- Joins a 350 A welding torch to an earthed robot flange without any metal path between them.
- Datum: the front face of a metal adapter, 84 in diameter, with a recess 50 × 4.
- Robot side: six M4 screws on a 60 circle, put in from the torch's side, hold this piece and the adapter to the flange. A 4 mm dowel stands out 5 at (0, 30).
- Torch side: a flat foot 84 in diameter with a spigot 43.9 × 3. Four M4 screws on a 70 circle at 30°, 150°, 210° and 330° reach 9 past the foot. The foot has a hole for a 4 mm dowel, 7 deep, at (0, −30). The torch must refit one way only.
- A 32 mm lead passes through the middle.
- Payload 6 kg with sudden stops; screws must stay tight in a warm, dusty place.
- 400 a year.

Phenolic laminate insulates, stays stiff when warm and turns well, but it creeps under screws. So the preload is kept out of it.

The disc is 84 across and 16 thick, with a 44 bore for lead and torch spigot and a 50 spigot, 3 long, for the adapter. The robot's six screws sit in 11.5 counterbores 11 deep, on steel sleeves that bear on the adapter. Their heads end 6 below the torch's foot, which is the air gap.

The torch's four screws go into threaded metal inserts, M8 outside and 8 long, flush with the face. Tightening draws each insert against the foot and not out of the laminate. The screws end 7 short of the adapter.

The dowels are kept apart too: the robot's enters a blind hole 6 deep at (0, 30), and the torch's own is pressed 6 deep into the other face at (0, −30), so that it fits only one way. The disc is turned in two chuckings, then drilled, reamed and tapped.

CAD program (CadQuery, mm):

```python
"""Torch insulator. The adapter's screws lie 6 under its face, and the torch's screws and dowel end inside it: no metal joins the torch to the flange.
z runs from the robot's wrist centre toward the torch, and the adapter's front face lies at z = 113."""

import math
import cadquery as cq

TAP_DRILL = {3: 2.5, 4: 3.3, 5: 4.2, 6: 5, 8: 6.8, 10: 8.5, 12: 10.2, 14: 12, 16: 14}
POINT = 140
LEAD = 0.6  # lead-in chamfer of seats and spigots
PLAY = 0.04  # a spigot is so much under its bore
DOWEL_TIGHT, DOWEL_FREE = -0.02, 0.05  # a dowel's holes are reamed so much off its size


def polar(r, degrees, centre=(0, 0)):
    return centre[0] + r * math.cos(math.radians(degrees)), centre[1] + r * math.sin(math.radians(degrees))


def ring(pcd, count, start=0):
    return [polar(pcd / 2, start + 360 * k / count) for k in range(count)]


def turned(*profile):
    """Revolves a profile of (radius, z) corners about z."""
    return cq.Workplane("XZ").polyline(profile).close().revolve(360, (0, 0, 0), (0, 1, 0))


def shaft_end(d, z, toward):
    """Two profile corners: the chamfered end of a diameter that lies toward +z or -z of z, from the face to the flank."""
    return [(d / 2 - LEAD, z), (d / 2, z + toward * LEAD)]


def blind_holes(on, at, d, depth, core, drilled):
    """Cutters for holes of diameter d that enter the plane from its outside. The drill's diameter, core, goes on to the depth drilled."""
    tip = drilled + core / 2 / math.tan(math.radians(POINT / 2))
    tool = turned((0, 0), (d / 2, 0), (d / 2, -depth), (core / 2, -depth), (core / 2, -drilled), (0, -tip)).val()
    return cq.Workplane(on).pushPoints(at).eachpoint(lambda place: tool.moved(place), useLocalCoordinates=True)


def reamed(on, at, d, depth):
    d = round(d, 2)
    return blind_holes(on, at, d, depth, round(d - 0.2, 1), depth + 1)


J6_BORE = 44
FLANGE_PCD = 60
FLANGE_RECESS = (50, 4)
ADAPTER_D, ADAPTER_END, INSULATOR_END, MOUNT_PCD, SPIGOT_L = 84, 113, 129, 70, 3
TORCH_FACE = cq.Plane(origin=(0, 0, INSULATOR_END), xDir=(1, 0, 0), normal=(0, 0, 1))
ADAPTER_FACE = cq.Plane(origin=(0, 0, ADAPTER_END), xDir=(1, 0, 0), normal=(0, 0, -1))
INSERT = (4, 8, 8)  # threaded bushes: M4 inside, M8 outside, and their length. They stand flush, so that the torch's screws draw them against its foot and not out of the laminate
LIMITER, LIMITER_HEAD = (8, 5), (11, 1)  # steel sleeves carry the adapter screws' pull down to the adapter, and their heads hold the laminate
INSULATOR_THREADS = blind_holes(TORCH_FACE, [polar(MOUNT_PCD / 2, a) for a in (30, 150, 210, 330)], INSERT[1], INSERT[2] + 2, TAP_DRILL[INSERT[1]], INSERT[2] + 4)
INSULATOR_DOWELS = [reamed(on, [(0, -FLANGE_PCD / 2)], 4 + fit, 6) for on, fit in ((TORCH_FACE, DOWEL_TIGHT), (ADAPTER_FACE, DOWEL_FREE))]  # the torch's, and the flange's on the far side


def spacer_profile(back, front, *mouth):
    """A ring with a spigot behind, for the adapter's recess."""
    spigot = FLANGE_RECESS[0] - PLAY
    return [(J6_BORE / 2, back - SPIGOT_L), *shaft_end(spigot, back - SPIGOT_L, 1), (spigot / 2, back), *shaft_end(ADAPTER_D, back, 1), *shaft_end(ADAPTER_D, front, -1)[::-1], *mouth]


def torch_insulator_profile():
    return spacer_profile(ADAPTER_END, INSULATOR_END, (J6_BORE / 2 + LEAD, INSULATOR_END), (J6_BORE / 2, INSULATOR_END - LEAD))


insulator = (
    turned(*torch_insulator_profile())
    .copyWorkplane(cq.Workplane(TORCH_FACE))
    .pushPoints(ring(FLANGE_PCD, 6))
    .cboreHole(LIMITER[0] + DOWEL_TIGHT, LIMITER_HEAD[0] + 0.5, INSULATOR_END - ADAPTER_END - LIMITER[1])
    .cut(INSULATOR_THREADS)
)
for dowel in INSULATOR_DOWELS:
    insulator = insulator.cut(dowel)

result = insulator
```
